When a welding robot's swivel axis overruns, a steel dog 12 mm wide on the turning side must be caught by a replaceable part standing in the base, 99 mm from the axis. The dog's lower edge passes 13 mm above the base's flat face and the turning parts leave 22 mm of height there; the base offers a blind hole bored to suit, up to 45 mm deep, with an M4 set screw bearing sideways 20 mm below the face, and a soft sleeve of at most 20 mm outside diameter goes round the part. A full-speed overrun brings about 260 J, which should be taken within 20 mm of travel without breaking the part loose; one is fitted to each of 800 robots a year, and fitters renew it after a crash.

Energy is best taken here by bending something cheap, so the part is a plain pin of 304 stainless, which stretches far before it tears. Bright drawn bar needs only facing and a 1 mm chamfer at each end.

The pin is 13.96 mm across and 60 mm long: 40 mm in the base and 20 mm proud, which overlaps the dog by 7 mm and stays 2 mm under the turning parts. Its plastic modulus is 13.96³ / 6 = 453 mm³. At a flow stress of about 600 MPa it bends at 272 N m, or 16.5 kN acting 16.5 mm above the face. Over 17 mm of travel that takes 280 J, an estimate to be tested.

There is no head, thread or groove, so nothing starts a crack, and a bent pin can be drawn once the set screw is loosened.

The model, in FreeCAD:

```python
"""Stop pin."""

import FreeCAD as App
import Part
from FreeCAD import Vector

STOP_H = 20
STOP_PIN = 14
STOP_SOCKET = 40

edge = 1

piece = Part.makeCylinder((STOP_PIN - 0.04) / 2, STOP_SOCKET + STOP_H, Vector(0, 0, -STOP_SOCKET))
rims = [e for e in piece.Edges if isinstance(e.Curve, Part.Circle)]

result = piece.makeChamfer(edge, rims)
Part.show(result)
```
